- Function: turn a vehicle's wheel and carry it on two bearings. Stations run outward from the end nearest the vehicle.
- Rotary seal, 110 mm outside: 0 to 7.
- Bearings, 100 mm outside and 10 mm wide: 10.5 to 20.5 and 36.5 to 46.5. Their inner rings stand still.
- Planets: three, 48 teeth, module 0.8, 20°, profile shift −0.4, axes on a 24 mm radius, from 21.6 to 35.6. They turn 2.25 times for each turn of this part.
- Wheel hub: slides over from outside with a 120 mm bore. Its web rests on the outer end at 50.5, with eight M5 screws on a 110 mm circle.
- Loads: 2,943 N from the floor, doubled by shocks; 60 N m peak.
- Lid of the gear space: 99.9 mm across with an O-ring, from 46.5 to 50.3.
- Greased for life.
- Quantity: 500 a year.

2.25 × 48 gives 108 teeth. At peak each mesh carries 60 / (3 × 0.0432) = 463 N, so the part is 42CrMo4, hardened at the teeth.

The order of diameters makes it simple to cut. Tooth roots lie at 87.8 mm, bearing shoulders at 94 mm and bearing seats at 99.975 mm. A broach therefore passes straight through, and the teeth sit between the bearings they need.

The floor load travels round the outer rings and would make loose ones creep. Their seats are therefore 0.025 mm under size. Run-outs 1.5 mm wide let the grinding wheel reach both shoulders.

It is turned from tube. Both seats and the 119.92 mm outside, which centres the hub, are ground in one holding, so the tyre runs true. The M5 threads, 10 mm deep, sit in the wall over the outer bearing with about 2.5 mm of steel on either side.

The model, in FreeCAD:

```python
"""Ring gear. Z runs toward the vehicle: station 0, the end nearest it, lies at Z = -17.5, and the outer end, station 50.5, at Z = -68."""

import math
import FreeCAD as App
import Part
from FreeCAD import Vector

LEAD_IN = 0.5  # chamfer on pilots, seats and shaft ends
UNDERCUT_W, UNDERCUT_H = 1.5, 0.25  # run-out for the grinding wheel at a shoulder
WHEEL_IN_Z = -17.5
RING_D, HUB_PLAY = 120, 0.08  # the hub's pilot, H7/f7
RING_OUT_Z = -68
HUB_SCREW = 5
HUB_SCREW_PCD = 110
HUB_TAP = 10
MODULE, PRESSURE_ANGLE, SHIFT, BACKLASH = 0.8, 20, 0.4, 0.05  # the backlash comes off each gear, and leaves room for the quench
SUN_TEETH, PLANET_TEETH = 12, 48
RING_TEETH = SUN_TEETH + 2 * PLANET_TEETH
RING_TIP, RING_ROOT = 84.5, 87.8
FACE_W = 14
WASHER_T = 1
WHEEL_BEARING_OD = 100
WHEEL_BEARING_W = 10
WHEEL_BEARING_GRIP = 0.025  # N6: the outer rings turn under the load
RING_SEAT_D = WHEEL_BEARING_OD - WHEEL_BEARING_GRIP
WHEEL_SEAL_OD = 110
WHEEL_SEAL_W = 7
SEAL_SEAT_Z = WHEEL_IN_Z - WHEEL_SEAL_W
RING_SHOULDER_D = 94
SHOULDER_Z = -28
CHEEK_Z = SHOULDER_Z - WHEEL_BEARING_W
TEETH_IN_Z = CHEEK_Z - WASHER_T
TEETH_OUT_Z = TEETH_IN_Z - FACE_W
OUTER_BEARING_Z = TEETH_OUT_Z - WASHER_T


def polar(radius, count, start=0):
    turns = [math.radians(start + 360 * k / count) for k in range(count)]
    return [(radius * math.cos(a), radius * math.sin(a)) for a in turns]


HUB_SCREWS = polar(HUB_SCREW_PCD / 2, 8)
CENTRE = [(0, 0)]
RING_OUTSIDE = [(RING_D - HUB_PLAY, RING_OUT_Z, 0.8), (RING_D - HUB_PLAY, WHEEL_IN_Z, LEAD_IN)]
RING_INSIDE = [
    (RING_SEAT_D, RING_OUT_Z, LEAD_IN), (RING_SEAT_D, OUTER_BEARING_Z), (RING_SHOULDER_D, OUTER_BEARING_Z), (RING_SHOULDER_D, TEETH_OUT_Z),
    (RING_TIP, TEETH_OUT_Z), (RING_TIP, TEETH_IN_Z),
    (RING_SHOULDER_D, TEETH_IN_Z), (RING_SHOULDER_D, CHEEK_Z), (RING_SEAT_D, CHEEK_Z), (RING_SEAT_D, SEAL_SEAT_Z, LEAD_IN),
    (WHEEL_SEAL_OD, SEAL_SEAT_Z), (WHEEL_SEAL_OD, WHEEL_IN_Z, 0.8)]
RING_UNDERCUTS = [(WHEEL_BEARING_OD, OUTER_BEARING_Z - UNDERCUT_W, OUTER_BEARING_Z), (WHEEL_BEARING_OD, CHEEK_Z, CHEEK_Z + UNDERCUT_W)]


def outline(outside, inside=None):
    """The corners (diameter, station) round a turned section, with its chamfers worked in; without inside it is solid."""
    corners = [*outside, *(inside or [(0, outside[0][1]), (0, outside[-1][1])])[::-1]]
    points = []
    for before, (d, z, *size), after in zip(corners[-1:] + corners, corners, corners[1:] + corners[:1]):
        for other in (before, after) if size else ():
            part = size[0] / math.hypot((other[0] - d) / 2, other[1] - z)
            points.append((d + (other[0] - d) * part, z + (other[1] - z) * part))
        if not size:
            points.append((d, z))
    return points


def section(outside, inside=None):
    points = [Vector(d / 2, 0, z) for d, z in outline(outside, inside)]
    return Part.Face(Part.makePolygon(points + points[:1]))


def rounds(places, d, z0, z1):
    return [Part.makeCylinder(d / 2, z1 - z0, Vector(x, y, z0)) for x, y in places]


def tooth_corners(teeth, shift, root, tip, backlash):
    """For each involute tooth, the first on +X: the foot, start, middle and end of one flank, then the other flank's back down."""
    angle = math.radians(PRESSURE_ANGLE)
    base = MODULE * teeth * math.cos(angle)
    involute = lambda a: math.tan(a) - a
    half = lambda d: (math.pi / 2 + 2 * shift * math.tan(angle) - backlash / MODULE) / teeth + involute(angle) - involute(math.acos(min(base / d, 1)))
    start = max(base, root + MODULE / 4)
    flank = [(root, half(start)), *((d, half(d)) for d in (start, (2 * start + tip) / 3, tip))]
    sides = [(d, -a) for d, a in flank] + flank[::-1]
    return [[Vector(d / 2 * math.cos(2 * math.pi * k / teeth + a), d / 2 * math.sin(2 * math.pi * k / teeth + a), 0) for d, a in sides] for k in range(teeth)]


def gear_sketch(teeth, shift, root, tip, backlash):
    corners = tooth_corners(teeth, shift, root, tip, backlash)
    edges = []
    for p, following in zip(corners, corners[1:] + corners[:1]):
        edges += [Part.LineSegment(p[0], p[1]), Part.Arc(*p[1:4]), Part.LineSegment(p[3], p[4])]
        edges += [Part.Arc(*p[4:7]), Part.LineSegment(p[6], p[7]), Part.LineSegment(p[7], following[0])]
    return Part.Face(Part.Wire([edge.toShape() for edge in edges]))


RING_GAPS = (RING_TEETH, -SHIFT, RING_TIP - 0.5, RING_ROOT, -BACKLASH)  # the broach


ring = section(RING_OUTSIDE, RING_INSIDE).revolve(Vector(0, 0, 0), Vector(0, 0, 1), 360)
for d, z0, z1 in RING_UNDERCUTS:
    ring = ring.cut(rounds(CENTRE, d + 2 * UNDERCUT_H, z0, z1))
ring = ring.cut(rounds(HUB_SCREWS, HUB_SCREW, RING_OUT_Z, RING_OUT_Z + HUB_TAP))
broach = gear_sketch(*RING_GAPS).translated(Vector(0, 0, TEETH_OUT_Z)).extrude(Vector(0, 0, FACE_W))
ring = ring.cut(broach)

result = ring.removeSplitter()
Part.show(result)
```
